This rod carries the thumb's stroke from a pipette's button down to its pistons. Lengths are from its foot, which presses on the floor of a 3 mm hexagon socket. The socket's part can turn under it.

- **Lower stop:** a flat ring with a 3.8 mm hole. It must catch the rod when the foot is 38 mm below the ring's face.
- **Upper stop:** the end of the hollow volume screw, above that ring, ends the return.
- **Return spring:** 3.4 mm outside and 2.9 mm inside. It stands round the rod, passes through the lower stop and pushes the rod up.
- **Guides:** a 2.7 mm hole below the stops and the screw's 2.6 mm bore above. The rod is fitted through the screw from below.
- **Button:** a blind hole, 2.12 mm wide and 7 mm deep, ending at 128.7 mm.

Users ram the button with 40 N. The rod is steamed at 121 °C. We build 10,000 pipettes a year, with one rod each.

The screw's 2.6 mm bore limits the shank to 2.5 mm, so the first check is buckling. Over the 90 mm from button to collar, pinned at both ends, it buckles at π² × 196,000 × 1.9 / 90² = 450 N, far above 40 N.

A collar 4.7 mm across and 1.5 mm thick meets both stops. It overlaps the lower ring's 3.8 mm hole by 0.45 mm all round, and 40 N on those 6.0 mm² is 6.7 MPa. At 1.88 times the shank's diameter, it can be upset from the wire. Cold heading therefore forms the rod with little waste.

17-4PH stainless resists steam and hardens by ageing after forming. There is no quench to bend a rod 128.7 mm long, and the hard surface resists wear in the guides.

The top 7.5 mm is reduced to 2.2 mm, so its knurl passes the screw's bore before it grips the button. The foot has a 1 mm radius and turns easily in its socket.

The model, in OpenSCAD:

```openscad
// Plunger rod.

$fn = 96;

STROKE_SET = 3.2;
BLOW_OUT = 3;
DROP = STROKE_SET + BLOW_OUT;
LANDING_Z = 46.5;  // height, from the pipette's lower end, of the ribs under the pushbar, the bar that drives the pistons
PUSHBAR_Z = LANDING_Z + 1 + DROP;
PUSHBAR_H = 11;
PUSHROD_L = 44.5;
SOCKET_FLOOR = 1;
COLLAR_Z = 110;
COLLAR_H = 4.5;
HANDLE_Z = COLLAR_Z + COLLAR_H;
STOP_Z = 30.5;
ROD_D = 2.5;
ROD_COLLAR_D = 4.7;
ROD_COLLAR_T = 1.5;
ROD_TIP_D = 2.2;
ROD_TIP_L = 7.5;
BUTTON_Z = 123.2;
ROD_SEAT = 1.2;
ROD_Z = PUSHBAR_Z + PUSHBAR_H + PUSHROD_L + SOCKET_FLOOR - HANDLE_Z;
ROD_L = BUTTON_Z + ROD_SEAT - ROD_Z;
ROD_COLLAR_Z = STOP_Z + STROKE_SET - ROD_Z;
END_R = 1;
TIP_CHAMFER = 0.3;

module rod() {
    rotate_extrude()
        polygon(concat(
            [[0, 0]],
            // rounded lower end
            [for (a = [-90 : 3.75 : 0])
                [ROD_D / 2 - END_R + END_R * cos(a), END_R + END_R * sin(a)]],
            // the knurled tip passes the screw's bore
            [
                [ROD_D / 2, ROD_L - ROD_TIP_L],
                [ROD_TIP_D / 2, ROD_L - ROD_TIP_L],
                [ROD_TIP_D / 2, ROD_L - TIP_CHAMFER],
                [ROD_TIP_D / 2 - TIP_CHAMFER, ROD_L],
                [0, ROD_L]
            ]
        ));
}

union() {
    rod();
    translate([0, 0, ROD_COLLAR_Z])
        cylinder(d = ROD_COLLAR_D, h = ROD_COLLAR_T);
}
```
